Each removable wing of a drone is kept on by a flat lug that slides into the body and is locked by one screw. This part receives the lug.

- Datum: inner face of the body's end rib, at the lug's centre; y outboard, z up.
- The rib is 1.5 mm thick with a window 22.4 mm wide and 11.4 mm high.
- Lug: 16 x 5 mm, centred on z 0, reaching in to y -24. It needs 1 mm of side play, since other parts align the wing.
- Screw: M5 x 12, head 9.5 mm across, driven from below at y -15.5. It must press the lug upward.
- Outward pull: 52 N.
- The screw is undone after every hire, by unskilled hands.
- 600 a year.

The screw goes in and out on every hire, so the socket's thread must be metal. I print the socket in PA12 and melt a knurled M5 insert into a 6.4 mm bore above the slot. A 6 mm bore would be 0.4 mm too tight for the usual M5 insert: it would not start squarely, and would push surplus plastic ahead of it.

- The slot is 18 mm wide and 6 mm high, with its roof at z 2.5. The lug has 1 mm each side and 1 mm below, and the screw's head clamps it against the roof, so the play does not rattle.
- An 11 mm bore from below lets the 9.5 mm head reach the lug. The 14 mm boss round it guides screw and driver.
- The insert lies from z 4.5 to 10.5, and the screw's end reaches z 9.5: 5 mm of thread.
- A 22 x 11 mm pilot enters the rib's window and locates the part. A 40 x 22 x 2.5 mm flange spreads the glue on the rib's inner face, and an outward pull presses it against the wood.

The model, in OpenSCAD:

```openscad
// Lug socket. The origin is on the inner face of the body's rib, whose window takes the pilot. The screw's head clamps the lug to the slot's roof.

$fn = 96;
eps = 0.01;

JOINT_Y = 212;
WIDE_GLUE = 0.2;
SHEET_PLY = 1.5;
LUG_W = 16;
LUG_T = 5;
LUG_SCREW_Y = 195;
LUG_PLAY = 1;
LUG_FLANGE = [40, 2.5, 22];
LUG_PILOT = [22, 11];
SOCKET_L = 28;
SOCKET_BOSS_D = 14;
SOCKET_BOSS_Z = [-14, 10.5];
SOCKET_BORE = 11;
INSERT_L = 6;
BODY_HALF = JOINT_Y - SHEET_PLY;

screw_y = LUG_SCREW_Y - BODY_HALF;

module upright(x, y, d, z0, z1) {
    translate([x, y, z0])
        cylinder(d = d, h = z1 - z0);
}

module rounded_rectangle(w, h, r) {
    offset(r = r)
        square([w - 2 * r, h - 2 * r], center = true);
}

difference() {
    union() {
        rotate([90, 0, 0])
            linear_extrude(LUG_FLANGE[1])
                rounded_rectangle(LUG_FLANGE[0], LUG_FLANGE[2], 4);
        translate([0, SHEET_PLY - WIDE_GLUE, 0])
            rotate([90, 0, 0])
                linear_extrude(SOCKET_L)
                    rounded_rectangle(LUG_PILOT[0], LUG_PILOT[1], 1);
        upright(0, screw_y, SOCKET_BOSS_D, SOCKET_BOSS_Z[0], SOCKET_BOSS_Z[1]);
    }
    translate([-LUG_W / 2 - LUG_PLAY, -SOCKET_L, -LUG_T / 2 - LUG_PLAY])
        cube([LUG_W + 2 * LUG_PLAY, 2 * SOCKET_L, LUG_T + LUG_PLAY]);
    upright(0, screw_y, SOCKET_BORE, SOCKET_BOSS_Z[0] - eps, 0);
    // the usual M5 insert melts into a 6.4 bore
    upright(0, screw_y, 5.5, -eps, SOCKET_BOSS_Z[1] + eps);
    upright(0, screw_y, 6.4, SOCKET_BOSS_Z[1] - INSERT_L, SOCKET_BOSS_Z[1] + 2 * eps);
}
```
